The 10 litre tank of a spray drone is a polyethylene moulding with a 3 mm skin, and its moulding process cannot form an accurate thread. This part gives the filling opening one, 200 a year. Heights are from the tank's face: a moulded boss, 60 mm across, ends at 5 mm and has a 50 mm hole; a cap with a 60 x 3 mm thread reaches down to 5.5 mm and presses a flat gasket, 59 mm outside and 48 inside, onto the rim at 20 mm. A strainer basket, 45.6 mm wide with a lip 50.6 mm wide and 1.5 mm thick, hangs in the opening under the gasket. The joint to the tank must stay tight against farm chemicals and the knocks of filling.

I turn it from HDPE rod, the tank's own family of plastic, so the two can be spin-welded. That leaves no adhesive or seal for the chemicals to attack, and a round part is what spin welding needs.

A 49.8 mm spigot enters the boss's 50 mm hole and centres the part. Once welded it reaches 3 mm into the hole, as deep as the skin is thick, so it ends flush inside. The shoulder above it covers the boss out to 60 mm and gives the weld its area. But the weld melts away some height, about 0.5 mm. With the shoulder at 5 mm, where the boss ends, the rim would sink to 19.5 mm and the spigot would stand 0.5 mm into the tank. So I put the shoulder at 4.5 mm, which leaves the spigot 2.5 mm long as turned. After welding, the bead that is squeezed out is trimmed flush with the boss, because the cap ends only 0.5 mm above the joint.

The 60 x 3 mm thread runs from 5 mm, just above the height that melts, to the rim at 20 mm, with a 1.5 mm lead-in chamfer. The 46 mm bore lets the basket through. A recess in the rim, 51 mm wide and 1.5 mm deep, takes the basket's lip flush, so the gasket seals on lip and rim together.

The model, in CadQuery:

```python
"""Filler neck."""

import cadquery as cq

TANK_WALL = 3
NECK_D = 60
NECK_H = 20
NECK_BORE = 46
BOSS_H, NECK_WALL, STRAINER_LIP, STRAINER_LIP_T = 5, 2, 2.5, 1.5  # the threaded necks are spin-welded to moulded bosses
WELD_MELT = 0.5  # height that the weld melts away; its bead is trimmed flush with the boss


def turned(points):
    """Revolves (radius, z) about z."""
    return cq.Workplane("XZ").polyline(points).close().revolve(360, (0, 0, 0), (0, 1, 0))


def threaded_neck(thread_d, top, bore):
    """A neck with a spigot for its boss, as turned, at the height where the weld leaves it: z = 0 is the tank's face."""
    r, spigot, low, shoulder = thread_d / 2, bore / 2 + NECK_WALL - 0.1, BOSS_H - TANK_WALL, BOSS_H - WELD_MELT
    return turned([(bore / 2, low), (spigot - 0.5, low), (spigot, low + 0.5), (spigot, shoulder), (r, shoulder), (r, top - 1.5), (r - 1.5, top), (bore / 2, top)])


neck = (
    threaded_neck(NECK_D, NECK_H, NECK_BORE)
    .faces(">Z")
    .workplane(origin=(0, 0, NECK_H))
    .circle(NECK_BORE / 2 + STRAINER_LIP)
    .cutBlind(-STRAINER_LIP_T)
)

result = neck
```
